A robot's elbow casing is open on one side for fitting its motor and leads. Design the lid, 20 a year. Datum: the elbow axis on the casing's flat rim, z outward.
- The rim's outline lies 2 mm inside the polygon (117, 187), (117, 4), (84, −82), (−24, −116), (−104, −62), (−150, 140), (−132, 187). Its corners are rounded.
- M4 threads in the rim at (104, 174), (104, 30), (74, −73), (−22, −103), (−93, −55), (−125, 173).
- The motor's end, 64 across, stands 18 mm out of the opening at the datum.
- Past x = 115 another housing is bolted on, and the lid must stay clear of it.
- It takes knocks in service, keeps dust out, and should carry on the casing's flat facets.

The motor stands 18 mm out, so a flat sheet can't close this. The lid is a shallow pan 24 high. Its roof is 4 thick, which leaves 2 mm over the motor.

Seven facets with sloping sides are awkward to fold, so I sand-cast it in A356 with 4 mm walls that stand up to knocks. The sides rise almost straight for 8 mm and then lean in by 12.5 mm up to the roof. That gives the pattern its draft and carries the facets on. The one next to the front edge starts at (117, 4), where the casing's facet meets that edge. From (117, 14), level with the casing's corner before its front is milled, it would run 2° off the casing's and leave up to 3.5 mm of the rim bare.

Six round bosses inside meet the rim at its threads. Each is counterbored from outside until 6 mm is left under the screw head. Short M4 screws then do, and their heads are sunk.

The rim is cast with 3 mm of stock and faced in one cut, which makes it flat enough to keep dust out. Its straight front edge ends at x = 115, flush with the neighbouring housing's face.

The part in build123d (millimetres):

```python
"""Elbow cover."""

import math
from typing import NamedTuple
from build123d import *

X, Y, Z = Vector(1, 0, 0), Vector(0, 1, 0), Vector(0, 0, 1)
FLIP = Rot(180, 0, 0)
PITCH = {3: 0.5, 4: 0.7, 5: 0.8, 6: 1, 8: 1.25, 10: 1.5, 12: 1.75, 16: 2}
CLEARANCE = {3: 3.4, 4: 4.5, 5: 5.5, 6: 6.6, 8: 9, 10: 11, 12: 13.5, 16: 17.5}
HEAD = {3: 5.5, 4: 7, 5: 8.5, 6: 10, 8: 13, 10: 16, 12: 18, 16: 24}  # ISO 4762
LEAD_IN = 0.5
POINT = 118
STOCK, DRAFT, PRINT = 3, 1.5, 35  # castings: machining stock, degrees, length of core prints


def face(x, y, z, normal=Z, across=None):
    """A place whose z is the normal."""
    return Plane((x, y, z), x_dir=across or (Y if abs(normal.X) > 0.5 else X), z_dir=normal).location


def four(w, h, x=0, y=0):
    return [(x + i * w / 2, y + j * h / 2) for i, j in ((1, -1), (1, 1), (-1, 1), (-1, -1))]


def oblong(w, h, r, x=0, y=0):
    """A rounded rectangle as its corner circles."""
    return [(u, v, r) for u, v in four(w - 2 * r, h - 2 * r, x, y)]


def grown(corners, by):
    return [(x, y, r + by) for x, y, r in corners]


def faceted(points, inset=0, least=4):
    """The corner circles of a convex polygon of (x, y, radius) points, with its sides moved in by inset."""
    corners = []
    for before, (x, y, r), after in zip(points[-1:] + points, points, points[1:] + points[:1]):
        a, b = (Vector(p[0] - x, p[1] - y).normalized() for p in (before, after))
        r = max(r - inset, least)
        centre = Vector(x, y) + (a + b) * ((r + inset) / a.cross(b).length)
        corners.append((centre.X, centre.Y, r))
    return corners


def mirrored(corners):
    """The same outline or pattern, seen from its back."""
    return [(c[0], -c[1], *c[2:]) for c in corners[::-1]]


def wrap(corners):
    """For each corner circle of a convex outline: centre, radius and the angles between which the outline follows it."""
    if len(corners) == 1:
        return [(*corners[0], 0, math.pi), (*corners[0], math.pi, math.tau)]
    ways = [math.atan2(b[1] - a[1], b[0] - a[0]) - math.acos((a[2] - b[2]) / math.dist(a[:2], b[:2])) for a, b in zip(corners, corners[1:] + corners[:1])]
    return [(*c, ways[k - 1], ways[k - 1] + (ways[k] - ways[k - 1] + 1e-9) % math.tau - 1e-9) for k, c in enumerate(corners)]


class Holes(NamedTuple):
    """Like holes, down from their mouths' face. kind: drill, tap, ream, flat (counterbore) or bore (seat with lead-in). cone: a countersink."""
    face: Location
    spots: list
    d: float
    depth: float
    kind: str = "drill"
    through: bool = False
    cone: float = 0

    @property
    def full(self):
        """The depth that the sizing tool reaches."""
        return self.depth + self.through * (2 * PITCH[self.d] + 0.2 if self.kind == "tap" else 0.6)

    @property
    def pilot(self):
        """Diameter and depth of the drilled hole."""
        if self.kind == "tap":
            return round(self.d - PITCH[self.d] + 0.01, 1), self.full + (0 if self.through else 2 * PITCH[self.d])
        if self.kind == "ream":
            return round(self.d - (0.5 if self.d > 13 else 0.2), 1), self.full + 0.52
        return self.d, self.full

    def back(self):
        """Through holes, made from their other end."""
        return self._replace(face=self.face * Pos(0, 0, -self.depth) * FLIP, spots=mirrored(self.spots))


class Pocket(NamedTuple):
    """A milled floor: all that stands on it inside the corner circles is taken away, up to height."""
    face: Location
    corners: list
    height: float


class Bolts(NamedTuple):
    """A screw pattern on each of its joint faces, whose z points to the heads. sink: depth of the counterbore."""
    faces: list
    spots: list
    m: int
    grip: float
    length: int
    sink: float = 0
    standard: str = "ISO4762"

    def seen(self, place, only):
        return [place.inverse() * f for f in (self.faces if only is None else [self.faces[only]])]

    def clear(self, place, only=None):
        """The holes of the clamped piece that stands at place."""
        mouths = [f * Pos(0, 0, self.grip + self.sink) for f in self.seen(place, only)]
        sunk = [Holes(f, self.spots, HEAD[self.m] + 1, self.sink, "flat") for f in mouths if self.sink]
        cone = 2.25 * self.m * (self.standard == "ISO10642")
        return sunk + [Holes(f, self.spots, CLEARANCE[self.m], self.grip + self.sink, "drill", True, cone) for f in mouths]

    def tapped(self, place, only=None, through=0):
        """The holes of the threaded piece that stands at place."""
        depth = through or math.ceil(self.length - self.grip + 1.5 * PITCH[self.m])
        return [Holes(f, self.spots, self.m, depth, "tap", bool(through)) for f in self.seen(place, only)]


BEAM_UNDER = 1416
SEAT_STOCK = 0.5
PAD_T = 16 - SEAT_STOCK
RAIL_Z = BEAM_UNDER - PAD_T
BLOCK_H = 48
CARRIAGE_Y = -2420
BLOCK_Z = RAIL_Z - BLOCK_H
BASE_Z = BLOCK_Z - 30
J1_Y = 120
J2_OUT = 150
J2_DOWN = 245
UPPER_L = 740
J2_POSE = 75
J3_POSE = 126
BASE = Pos(0, CARRIAGE_Y + J1_Y, BASE_Z) * FLIP  # the robot's base, which hangs: z looks down
SHOULDER_AT = BASE * Pos(J2_OUT, 0, J2_DOWN) * Rot(0, J2_POSE, 0)
ELBOW = SHOULDER_AT * Pos(0, 0, UPPER_L) * Rot(0, J3_POSE, 0)  # x along the forearm, y along the elbow axis
CASING_SIDE = 84
CASING_FRONT = 115
CASING_POINTS = [(121, -187, 14), (121, -14, 12), (84, 82, 6), (-24, 116, 8), (-104, 62, 19), (-150, -140, 19), (-132, -187, 19)]  # x, -y, radius
CASING_SHAPE = faceted(CASING_POINTS)
CASING_RIM = face(0, CASING_SIDE, 0, Y)
ELBOW_COVER_H = 24
ELBOW_COVER_BOLTS = Bolts([ELBOW * CASING_RIM], mirrored([(104, -174), (104, -30), (74, 73), (-22, 103), (-93, 55), (-125, -173)]), 4, 6, 14, ELBOW_COVER_H)
ELBOW_COVER_CUTS = [Pocket(FLIP, grown(CASING_SHAPE, 12), STOCK), *ELBOW_COVER_BOLTS.clear(ELBOW * CASING_RIM)]


def outline(corners, place=Pos()):
    """The face inside a line drawn tight round the corner circles."""
    points = [[(x + r * math.cos(t), y + r * math.sin(t)) for t in (a, (a + b) / 2, b)] for x, y, r, a, b in wrap(corners)]
    with BuildSketch() as sketch:
        if len(corners) == 1:
            with Locations(corners[0][:2]):
                Circle(corners[0][2])
        else:
            with BuildLine():
                for arc, following in zip(points, points[1:] + points[:1]):
                    ThreePointArc(*arc)
                    Line(arc[2], following[0])
            make_face()
    return place * sketch.face()


def tapered(corners, height, place=Pos(), draft=DRAFT, edge=0):
    """A block that narrows from its outline on place toward height, with its far edge rounded."""
    with BuildPart() as part:
        loft([outline(corners), outline(grown(corners, -abs(height) * math.tan(math.radians(draft))), Pos(0, 0, height))], ruled=True)
        if edge:
            fillet(part.faces().sort_by(Axis.Z)[-1 if height > 0 else 0].edges(), edge)
    return place * part.part


def spun(points, place=Pos()):
    """A body of revolution about z from (radius, z) or (radius, z, fillet) points."""
    with BuildPart() as part:
        with BuildSketch(Plane.XZ) as sketch:
            with BuildLine():
                Polyline(*[p[:2] for p in points], close=True)
            make_face()
            for p in (p for p in points if len(p) > 2):
                fillet(sketch.vertices().sort_by_distance((*p[:2], 0))[0], p[2])
        revolve(axis=Axis.Z)
    return place * part.part


def hole_shape(holes):
    r, (pilot, deep) = holes.d / 2, holes.pilot
    if holes.kind == "bore":
        return spun([(0, 0), (r + LEAD_IN, 0), (r, -LEAD_IN), (r, -holes.full), (0, -holes.full)])
    points = [(0, 0), (max(holes.cone / 2, r), 0), (r, min(r - holes.cone / 2, 0)), (r, -holes.full), (pilot / 2, -holes.full), (pilot / 2, -deep)]
    tip = 0 if holes.kind == "flat" else pilot / 2 / math.tan(math.radians(POINT / 2))
    return spun([*dict.fromkeys(points), (0, -deep - tip)])


def machine(cuts):
    """Cuts pockets and hole patterns into the part that is being built."""
    for cut in cuts:
        if isinstance(cut, Pocket):
            extrude(outline(cut.corners, cut.face), cut.height + 0.5, Plane(cut.face).z_dir, mode=Mode.SUBTRACT)
        else:
            shape = hole_shape(cut)
            with Locations(*[cut.face * Pos(*s) for s in cut.spots]):
                add(shape, mode=Mode.SUBTRACT)


def elbow_cover_skin(wall=0):
    front = CASING_FRONT + 2
    points = [(front, *CASING_POINTS[0][1:]), (front, -4, 12), *CASING_POINTS[2:]]  # the casing's next facet meets the front edge at -4
    with BuildPart() as part:
        loft([outline(mirrored(faceted(points, wall + inset)), Pos(0, 0, z)) for inset, z in ((2, -STOCK), (2.5, 8 - wall / 2), (15, ELBOW_COVER_H - wall))], ruled=True)
    return part.part


def elbow_cover_core():
    rim = Pos(0, 0, -STOCK)
    with BuildPart() as part:
        add(elbow_cover_skin(4))
        for spot in ELBOW_COVER_BOLTS.spots:
            add(tapered([(*spot, 10)], ELBOW_COVER_H + STOCK, rim, -3), mode=Mode.SUBTRACT)
        add(tapered(oblong(130, 180, 20, 0, 45), -PRINT, rim, 3))
    return part.part


skin = elbow_cover_skin()
cores = [elbow_cover_core()]
cuts = ELBOW_COVER_CUTS

with BuildPart() as part:
    add(skin)
    for core in cores:
        add(core, mode=Mode.SUBTRACT)
    machine(cuts)

result = part.part
```
